The pull rod of a spring balancer needs a head for the springs to push on. The rod is 90 mm in diameter, and its end is the datum. The springs' seat must lie 15 mm below that end, facing down the rod; the lid comes as near as 7 mm beyond the end.

Two nested springs bear on the seat: one of 161 mm mean diameter with up to 12.3 kN, one of 122 mm with up to 6.4 kN. The can round it all has a 184 mm bore, which the head must not touch. On the seat side a plastic guide must be located; its recess is 101.8 mm across and 6 mm deep. The load rises and falls with every arm movement. 400 a year.

The head is a ring in bending, held at the rod and pushed near its rim. I make it 180 mm across, which carries the outer spring's full wire width and clears the can by 2 mm all round. It is 15 mm thick, so its back is flush with the rod's end and keeps the full 7 mm to the lid.

The ring itself is weakest just outside the spigot, at 51 mm radius. The moment there is (12,300 × 29.5 + 6,400 × 10) / 320 = 1,330 N mm per mm, which gives about 35 MPa.

A spigot 102 mm across and 5 mm high takes the plastic guide with a light press. It also thickens the metal at the rod to 20 mm. The 90.2 mm bore slips over the rod and is welded, so the material is S355. It is turned from thick tube, and blackened after welding.

The weld has to lie inside the head: the flush back leaves no corner for a fillet, and the guide's recess leaves just 1 mm over the spigot. So the bore has a 45° bevel at both ends, 5 mm deep, welded full and dressed flush. At 6 mm it would break out through the spigot's side. Even 5 mm leaves a rim of only 0.9 mm there, which would melt, so the spigot is left 110 mm across for welding and turned to 102 mm afterwards. The program draws it turned, with the bevels still empty. The seams also shrink the rod's end, so I ask the rod's designer to finish its 72 mm bush bore after welding.

The two seams share the springs' 18.7 kN, which is 66 N per mm round the rod. They take the bending there, (12,300 × 35.5 + 6,400 × 16) / 283 = 1,900 N mm per mm, as a pair of forces 15 mm apart: 127 N per mm, or 25.4 MPa in each seam. The springs never push with less than 8 kN, so this swings by 25.4 × 10.7 / 18.7 = 14.5 MPa. The root of such a seam bears about 21 MPa for ten million swings, which makes the weld, not the ring, the place to watch. In plain 0.5 mm chamfers the seams would swing by 1,900 / 19.5 / 0.5 × 10.7 / 18.7 = 111 MPa, five times what they bear.

CAD program (FreeCAD, mm):

```python
"""Piston. Z runs up the rod from the middle of the eye at its other end: the rod's end, the datum, is at z = 916, and the springs' seat at z = 901 faces down."""

import FreeCAD as App
import Part
from FreeCAD import Vector

EDGE = 0.5
PULL_ROD_D = 90
GUIDE_SPIGOT = (102, 5)
PISTON_SEAT = 901
PISTON = (180, 15)
WELD_BEVEL = 5  # at both ends of the bore; the spigot is left 110 across for welding, and turned to size afterwards


def spun(points):
    """A closed profile (radius, z) revolved about Z."""
    wire = Part.makePolygon([Vector(r, 0, z) for r, z in points + points[:1]])
    return Part.Face(wire).revolve(Vector(0, 0, 0), Vector(0, 0, 1), 360)


start = PISTON_SEAT - GUIDE_SPIGOT[1]
end = PISTON_SEAT + PISTON[1]
spigot_r = GUIDE_SPIGOT[0] / 2
piston_r = PISTON[0] / 2
bore_r = (PULL_ROD_D + 0.2) / 2

outside = [
    (spigot_r - EDGE, start),
    (spigot_r, start + EDGE),
    (spigot_r, PISTON_SEAT),
    (piston_r - EDGE, PISTON_SEAT),
    (piston_r, PISTON_SEAT + EDGE),
    (piston_r, end - EDGE),
    (piston_r - EDGE, end),
]
inside = [
    (bore_r + WELD_BEVEL, start),
    (bore_r, start + WELD_BEVEL),
    (bore_r, end - WELD_BEVEL),
    (bore_r + WELD_BEVEL, end),
]

result = spun(outside + inside[::-1])
Part.show(result)
```
